This is the link between a robot's forearm and its tool drive. It swings ±135° in a fork 126 mm wide and 168 mm deep. From the point where the bend and twist axes cross at right angles, a reducer's output, 56 mm across with eight M5 threads on a 32 mm circle and an O-ring round them on a 47 mm circle, faces it at 57 mm on one side. On the other a 46 mm cartridge enters, with its shoulder at 60 mm, an O-ring at 49 to 52 mm and four M4 screws on a 58 mm circle. Below, a second 46 mm cartridge has its shoulder at 90 mm, an O-ring at 78 to 81 mm and eight M4 screws on 80 mm. Two mitre gears, 32 mm across, meet inside in grease that must be filled and drained. A gauge with two 4 mm pins, 28 mm apart, zeroes the bend: one enters the fork's cheek, the other this part, 42 mm toward the reducer. The bend drive peaks at 107 N·m. Yearly need: 150.

The wrist is a closed grease room with two precise bores and a precise recess, and its weight hangs at the arm's end. A356 is light, and sand casting over one core forms the hollow; the bores and the recess are then cut from three sides.

Across the fork it measures 120 mm, which leaves 3 mm on each side. The wall round the side cartridge is 17 mm thick and the one round the lower cartridge 19 mm, so both O-rings seal inside their bores. Both gears enter through the 46 mm bores on their cartridges.

On the reducer's side a 3 mm recess centres the output. The wall is spot-faced to 10 mm under the eight screws, which are driven from inside. At 107 N·m each carries 107 / 0.016 / 8 = 0.84 kN, which friction takes. Two M8 plug holes, on top and at the back, let grease in and out.

The part in CadQuery (millimetres):

```python
"""Wrist body."""

import math
import cadquery as cq

DRAFT = 1.5
BLEND = 4                   # where a casting's shapes meet
STOCK = 3                   # on a casting's machined faces
LEAD = 0.5                  # lead-in chamfer
PITCH = {4: 0.7}
TAP_DRILL = {4: 3.3, 8: 6.8}
CLEARANCE = {5: 5.5}
COUNTERBORE = {5: 10.5}
GAUGE_D, GAUGE_DEPTH = 4, 4  # a hole on each side of a joint takes the two-pin gauge that zeroes it
WAVE_OUT_D = 56
WAVE_FLANGE_FROM = 16
WAVE_FLANGE_TO = 28
WAVE_CIRCLE = 80
WAVE_OUT_CIRCLE = 32
WAVE_OUT_SCREW = 5
WAVE_OUT_COUNT = 8
WRIST_HALF, WRIST_R, WRIST_BOTTOM = 60, 61, 90
WRIST_ROWS = [(-8, -57, 57, -53, 53, 7, 0), (45, -59, 59, -55, 55, 4.5, 0), (72, -58, 58, -56, 56, 2.6, 0), (WRIST_BOTTOM, -57, 57, -56, 56, 2.2, 0)]
J5_OUT_X, WRIST_FLOOR_X, CARTRIDGE_D = 57, 47, 46
J6_RING_H = 18
WRIST_PAD, WRIST_PAD_HALF = [(-4, 0, 59.5), (-58.5, -40, 5)], 22
TRUNNION_CIRCLE = 58
TRUNNION_END = 96


def facing(origin, normal):
    """The plane at origin whose z is that main axis. Its (u, v) are (y, z), (x, z) or (x, y); v turns round with the normal."""
    x_dir = (0, 1, 0) if normal[0] else (1, 0, 0)
    return cq.Plane(origin=origin, xDir=x_dir, normal=normal)


PX = (1, 0, 0)
NX = (-1, 0, 0)
PY = (0, 1, 0)
NY = (0, -1, 0)
PZ = (0, 0, 1)
NZ = (0, 0, -1)


def polar(r, angle):
    return r * math.cos(math.radians(angle)), r * math.sin(math.radians(angle))


def ring(d, count):
    """Spots on a bolt circle; the first lies half a step round."""
    return [polar(d / 2, 180 / count + 360 * k / count) for k in range(count)]


def lean(length):
    return abs(length) * math.tan(math.radians(DRAFT))


def turned(profile, plane, spots=((0, 0),)):
    """Revolves a profile (r, z) about the plane's z, at each spot."""
    tool = cq.Workplane("XZ").polyline(profile).close().revolve(360, (0, 0), (0, 1)).val()
    return cq.Compound.makeCompound([tool.moved(plane.location * cq.Location((u, v, 0))) for u, v in spots])


def seat(plane, d, depth):
    """A bore down from the plane, with a lead-in at the mouth."""
    r = d / 2
    return turned([(0, 1), (r + LEAD, 1), (r + LEAD, 0), (r, -LEAD), (r, -depth), (0, -depth)], plane)


def drilled(plane, spots, d, depth, above=0, point=False):
    """Holes down from the plane; a blind one ends in the drill's point."""
    return turned([(0, above), (d / 2, above), (d / 2, -depth), (0, -depth - 0.3 * d * point)], plane, spots)


def tapped(plane, spots, d, depth):
    """Blind threads at the major diameter, over their tap-drill holes."""
    core, floor = TAP_DRILL[d] / 2, depth + 2.5 * PITCH[d]
    return turned([(0, 0), (d / 2, 0), (d / 2, -depth), (core, -depth), (core, -floor), (0, -floor - 0.6 * core)], plane, spots)


def drum(r, half):
    """A cast round along x, widest at the middle."""
    end = r - lean(half)
    return (
        cq.Workplane("XY")
        .polyline([(-half, 0), (-half, end), (0, r), (half, end), (half, 0)])
        .close()
        .revolve(360, (0, 0), (1, 0))
    )


def pad_wire(x):
    """The band round the pad's two circles, drawn in by the draft at x."""
    (ua, va, ra), (ub, vb, rb) = WRIST_PAD
    ra, rb = ra - lean(x), rb - lean(x)
    way = math.degrees(math.atan2(vb - va, ub - ua))
    spread = math.degrees(math.acos((ra - rb) / math.hypot(ub - ua, vb - va)))

    def on_a(angle):
        u, v = polar(ra, angle)
        return ua + u, va + v

    def on_b(angle):
        u, v = polar(rb, angle)
        return ub + u, vb + v

    return (
        cq.Workplane("YZ", origin=(x, 0, 0))
        .moveTo(*on_a(way - spread))
        .lineTo(*on_b(way - spread))
        .threePointArc(on_b(way), on_b(way + spread))
        .lineTo(*on_a(way + spread))
        .threePointArc(on_a(way + 180), on_a(way - spread))
        .close()
        .val()
    )


def section(depth, y0, y1, x0, x1, power, mid, slope):
    """A level outline at that depth below the joint's axis."""
    y, half, edges = (y0 + y1) / 2, (y1 - y0) / 2, []
    for high in (x1 - mid, x0 - mid):
        inward = min(slope * abs(high), 0.6 * half)
        turns = [k * math.pi / 400 for k in range(401)]
        rise = [abs(math.sin(t)) ** (2 / power) if 0 < k < 400 else 0 for k, t in enumerate(turns)]
        fine = [cq.Vector(mid + high * r, y + (half - inward * r) * math.copysign(abs(math.cos(t)) ** (2 / power), math.cos(t)), -depth)
                for t, r in zip(turns, rise)]
        run = [0]
        for a, b in zip(fine, fine[1:]):
            run.append(run[-1] + (b - a).Length)
        points, i = [fine[0]], 0
        for k in range(1, 20):
            s = run[-1] * k / 20
            while run[i + 1] <= s:
                i += 1
            points.append(fine[i] + (fine[i + 1] - fine[i]) * ((s - run[i]) / (run[i + 1] - run[i])))
        points.append(fine[-1])
        ways = [cq.Vector(way * high, -inward, 0).normalized() * (run[-1] / 20) for way in (1, -1)]
        edges.append(cq.Edge.makeSpline(points, tangents=ways, parameters=[float(k) for k in range(21)], scale=False))
    return cq.Wire.assembleEdges(edges)


def even(rows, count=12):
    """Rows at even steps, on curves that pass through the given ones without overshoot."""
    steps = [b[0] - a[0] for a, b in zip(rows, rows[1:])]
    rates = [[(v - u) / h for u, v in zip(a, b)] for a, b, h in zip(rows, rows[1:], steps)]
    slopes = [rates[0], *([2 * p * q / (p + q) if p * q > 0 else 0 for p, q in zip(a, b)] for a, b in zip(rates, rates[1:])), rates[-1]]
    out = []
    for i in range(count):
        s, k = i * sum(steps) / (count - 1), 0
        while k < len(steps) - 1 and s > steps[k]:
            s, k = s - steps[k], k + 1
        t, h = s / steps[k], steps[k]
        out.append([(1 + 2 * t) * (1 - t) ** 2 * a + t * (1 - t) ** 2 * h * p + t * t * (3 - 2 * t) * b + t * t * (t - 1) * h * q
                    for a, b, p, q in zip(rows[k], rows[k + 1], slopes[k], slopes[k + 1])])
    return out


def flowing(rows):
    """A smooth cast body downward through rows (depth, y0, y1, x0, x1, power, mid)."""
    return cq.Solid.makeLoft([section(*row, lean(1.3)) for row in even(rows)])


WRIST_SIDES = [facing((WRIST_HALF, 0, 0), PX), facing((-WRIST_HALF, 0, 0), NX), facing((0, 0, -WRIST_BOTTOM), NZ)]
GREASE_THREAD = 12
WRIST_PLUGS, WRIST_GREASE_RUN = [facing((0, 0, WRIST_R), PZ), facing((0, 58.5, -55), PY)], 20  # grease in and out
GAUGE = facing((42, lean(42) - WRIST_R, 0), NY)
TRUNNION_GRIP = TRUNNION_END - 5 - WRIST_HALF
J6_CASE_GRIP = J6_RING_H + WAVE_FLANGE_TO - WAVE_FLANGE_FROM

# Casting
wrist = drum(WRIST_R, WRIST_HALF - 3).faces("<X or >X").edges().fillet(9)
wrist = wrist.union(flowing([*WRIST_ROWS[:-1], (WRIST_BOTTOM + STOCK, *WRIST_ROWS[-1][1:])]))
# The seam where the body leaves the drum
wrist = (
    wrist.edges()
    .filter(lambda e: e.geomType() == "BSPLINE" and abs(e.Center().x) > 1 and e.Center().z > -WRIST_BOTTOM)
    .fillet(1.5 * BLEND)
)
wrist = wrist.union(drum(48, WRIST_HALF + STOCK))
pad = cq.Solid.makeLoft([pad_wire(x) for x in (-WRIST_PAD_HALF, 0, WRIST_PAD_HALF)], True)
wrist = wrist.union(cq.Workplane(obj=pad).faces("<X or >X").edges().fillet(2))

# Room of the mitre gears
neck = CARTRIDGE_D / 2 - 3
room = (
    cq.Workplane("XY")
    .moveTo(-100, 0)
    .lineTo(-100, neck)
    .lineTo(-43 - 2, neck)
    .tangentArcPoint((2, 2))
    .lineTo(-43, 52 - 6)
    .tangentArcPoint((6, 6))
    .lineTo(WRIST_FLOOR_X - 2 - 6, 52)
    .tangentArcPoint((6, -6))
    .lineTo(WRIST_FLOOR_X - 2, 0)
    .close()
    .revolve(360, (0, 0), (1, 0))
)
lower_room = (
    cq.Workplane("XZ")
    .moveTo(0, -130)
    .lineTo(neck, -130)
    .lineTo(neck, 19 - WRIST_BOTTOM - 2)
    .tangentArcPoint((2, 2))
    .lineTo(42 - 6, 19 - WRIST_BOTTOM)
    .tangentArcPoint((6, 6))
    .lineTo(42, -20)
    .lineTo(0, -20)
    .close()
    .revolve(360, (0, 0), (0, 1))
)
wrist = wrist.cut(room.union(lower_room))

# Machined faces and seats
for plane in WRIST_SIDES:
    wrist = wrist.cut(cq.Workplane(plane).circle(WRIST_R + 4).extrude(3 * STOCK))
drive_side, trunnion_side, bottom = WRIST_SIDES
wrist = wrist.cut(seat(drive_side, WAVE_OUT_D, WRIST_HALF - J5_OUT_X))
wrist = wrist.cut(seat(trunnion_side, CARTRIDGE_D, 20))
wrist = wrist.cut(seat(bottom, CARTRIDGE_D, 22))

# Screw holes
floor = facing((WRIST_FLOOR_X, 0, 0), NX)
spots = ring(WAVE_OUT_CIRCLE, WAVE_OUT_COUNT)
wrist = wrist.cut(drilled(floor, spots, CLEARANCE[WAVE_OUT_SCREW], J5_OUT_X - WRIST_FLOOR_X))
wrist = wrist.cut(drilled(floor, spots, COUNTERBORE[WAVE_OUT_SCREW], 0, above=3))
wrist = wrist.cut(tapped(trunnion_side, ring(TRUNNION_CIRCLE, 4), 4, math.ceil(40 - TRUNNION_GRIP + 2 * PITCH[4])))
wrist = wrist.cut(tapped(bottom, ring(WAVE_CIRCLE, 8), 4, math.ceil(40 - J6_CASE_GRIP + 2 * PITCH[4])))

# M8 plug holes that go on into the grease room
for plane in WRIST_PLUGS:
    wrist = wrist.cut(drilled(plane, [(0, 0)], 8, GREASE_THREAD, above=2))
    wrist = wrist.cut(drilled(plane, [(0, 0)], TAP_DRILL[8], WRIST_GREASE_RUN))
wrist = wrist.cut(drilled(GAUGE, [(0, 0)], GAUGE_D, GAUGE_DEPTH, above=2, point=True))

result = wrist
```
